- Guides the latch that holds a robot's 13 kg battery down.
- Datum: the block's outer face (depth 0, inwards positive) and the deck it stands on (height 0); sideways from the latch's middle; mm.
- Plunger: 8 mm across, but a 6 mm tail outwards of depth 8 when latched; height 8, passes right through, slides 8 mm and enters the battery's side by 6. The battery's face is at depth 42.
- Guide rod above it, height 26, in two flanged plastic bushes: body 12 across and 5 long, nose 9 across and 8 long. Between the bodies lie a spring, fitted length 18, and a 2 mm collar. All go in from outside.
- A sheet finger pocket lies on the outer face, held by M4 screws at heights 40 and 58.
- Deck screws: M4 from below, depth 12, ±11 sideways.
- Load: 380 N upwards on the plunger in a 3 g jolt.
- Dry; 200 a year.

Plunger and rod must stay parallel or the latch binds, so both run in one solid block and are bored from the same face in one clamping. Milled 6061-T6 suits 200 a year; a casting would need the same bores cut afterwards.

The block is 32 wide, 38 deep and 67 high. It stops 4 mm short of the battery. The height carries the upper pocket screw.

The plunger's bore is 8.5 mm, loose enough not to fight the rod. With 30 mm of plunger inside and the load 7 mm beyond the block, the edge pressure is 380/(8 × 30) × (1 + 6 × 22/30) = 9 MPa, light for this alloy.

The rod's bore is stepped: 12 mm for the first 30 mm, then 9 mm through. The inner bush seats on the step, and bushes, collar and spring fill the 30 mm exactly: 5 + 18 + 2 + 5. The pocket closes the open end. The block is anodised.

CAD program (CadQuery, mm):

```python
"""Latch block, on the robot's right side. x forward, y left (inwards here), z up from the floor.
The outer face lies at y = 0 and the top of the deck at z = 98."""

import cadquery as cq

SIDES = (1, -1)  # left, right
DOWN = (0, 0, -1)
BACK = (-1, 0, 0)
PITCH = {2.5: 0.45, 3: 0.5, 4: 0.7, 5: 0.8, 6: 1, 12: 1, 16: 1, 22: 1}
LEAD_IN = 0.5
REAR_DECK_T = 8
REAR_DECK_Z = 90
BAY_Z = REAR_DECK_Z + REAR_DECK_T
LATCH_Z = 106
GUIDE_Z = 124
BLOCK_W, BLOCK_L, BLOCK_H, BLOCK_BORE, BLOCK_THREAD = 32, 38, 67, 30, 10
BLOCK_FEET, POCKET_SCREWS = [(s * 11, 12) for s in SIDES], [(0, GUIDE_Z + 14), (0, GUIDE_Z + 32)]
PLUNGER_BORE = 8.5
GUIDE_D = 12
GUIDE_NOSE = 9


def tapped(body, plane, points, size, depth):
    """Blind threads, drilled three pitches deeper."""
    return (
        body.copyWorkplane(cq.Workplane(plane))
        .pushPoints(points)
        .cboreHole(size - PITCH[size], size, depth, depth + 3 * PITCH[size])
    )


face = cq.Plane.named("XZ")
guide = (
    cq.Workplane(face)
    .center(0, BAY_Z + BLOCK_H / 2)
    .rect(BLOCK_W, BLOCK_H)
    .extrude(-BLOCK_L)
    .copyWorkplane(cq.Workplane(face))
    .pushPoints([(0, LATCH_Z)])
    .hole(PLUNGER_BORE)
    .pushPoints([(0, GUIDE_Z)])
    .cboreHole(GUIDE_NOSE, GUIDE_D, BLOCK_BORE)
    .faces("<Y")
    .edges("%CIRCLE")
    .chamfer(LEAD_IN)
)
guide = tapped(guide, face, POCKET_SCREWS, 4, BLOCK_THREAD)
guide = tapped(guide, cq.Plane((0, 0, BAY_Z), BACK, DOWN), BLOCK_FEET, 4, BLOCK_THREAD)

result = guide
```
